A gear room in the side of a robot's wrist needs a lid that keeps the grease in and the dust out.

- The room's rim is flat and 12 mm wide. Its outline is two arcs joined by tangents: radius 87 mm round one gear's axis and 54 mm round the other's, 104 mm away.
- Eight M5 threads lie on the rim's centre line, five round the large end and three round the small one. Measured from the line that runs from the small end's axis out through the large one's, they stand at 0°, ±52° and ±105° round the large axis, and at 180° and ±110° round the small one.
- Shaft ends stop 2 mm below the rim's face.
- The wrist moves among cartons and a suction hose: no sharp edges, and no screw heads standing out. Up to 20 mm of height is free.
- Sealed with liquid gasket; IP54.
- The lid rides at the arm's far end, so weight counts. 1,000 a year.

Rounded edges and sunk screws both need thickness, and thickness costs weight at the end of the arm. That points to aluminium, and the rounding comes free in a casting. So the cover is sand-cast in A356, without a core.

It is 11 mm thick: 4 mm under each screw's head, 5 mm for the head and 2 mm above it. The outer edge has a 5 mm radius, and the sides a 2° draft so that the pattern leaves the sand. The 16 mm counterbores are wider than the rim allows and run out through the side and the rounded edge. With a softer edge, of 9 mm radius, the corners of the heads would stand about 1 mm outside the curve there; with 5 mm they lie 0.4 mm inside it. The counterbores also leave sharp edges of about 40° where they run out, and the brief allows none. So every cut edge on the outside is rounded to 1 mm after machining. This is done by hand, because the sides are left as cast and a hand tool follows them.

The inner face is milled flat in one cut, which gives the gasket an even seat. Nothing projects inward, because the shaft ends are only 2 mm away. The outline is drawn to follow the rim exactly, so that no ledge catches the hose. Two sand castings can still differ by about 1 mm there; where the lid stands out, the rounded edge of its milled face eases that step; where the rim does, the rim's own edge must be rounded too.

The model, in CadQuery, which has the milled face's edge rounded and draws the counterbores' edges sharp, as they are before the handwork:

```python
"""Left cover."""

import math
import cadquery as cq

CLEARANCE, COUNTERBORE = 5.5, 16  # diameters for the M5 socket screws


def polar(r, angle, x=0, y=0):
    return x + r * math.cos(math.radians(angle)), y + r * math.sin(math.radians(angle))


TWIST_APEX = -104
LEFT_CHEEK = ((0, 87), (TWIST_APEX, 54))
CHEEK_RIM = 12
COVER_HIGH, COVER_BLEND, COVER_GRIP = 11, 5, 4
CUT_EDGE = 1  # radius by hand on every cut edge on the outside; the counterbores' edges are drawn sharp


def cover_bolts(cheek):
    (x0, r0), (x1, r1) = cheek
    return [polar(r0 - CHEEK_RIM / 2, a, x0) for a in (-105, -52, 0, 52, 105)] + [polar(r1 - CHEEK_RIM / 2, a, x1) for a in (110, 180, 250)]


def pear(ends):
    """Two circles (x, radius) on the x axis, the first on the right, with their tangents."""
    (x0, r0), (x1, r1) = ends
    angle = math.degrees(math.acos((r1 - r0) / (x0 - x1)))
    return (
        cq.Workplane("XY")
        .moveTo(*polar(r0, -angle, x0))
        .threePointArc((x0 + r0, 0), polar(r0, angle, x0))
        .lineTo(*polar(r1, angle, x1))
        .threePointArc((x1 - r1, 0), polar(r1, -angle, x1))
        .close()
    )


cheek = LEFT_CHEEK
bolts = cover_bolts(cheek)

result = (
    pear(cheek)
    .extrude(COVER_HIGH, taper=2)
    .faces(">Z").edges().fillet(COVER_BLEND)
    .faces("<Z").edges().fillet(CUT_EDGE)  # round the milled face
    .faces(">Z").workplane(origin=(0, 0, 0))
    .pushPoints(bolts)
    .cboreHole(CLEARANCE, COUNTERBORE, COVER_HIGH - COVER_GRIP)
)
```
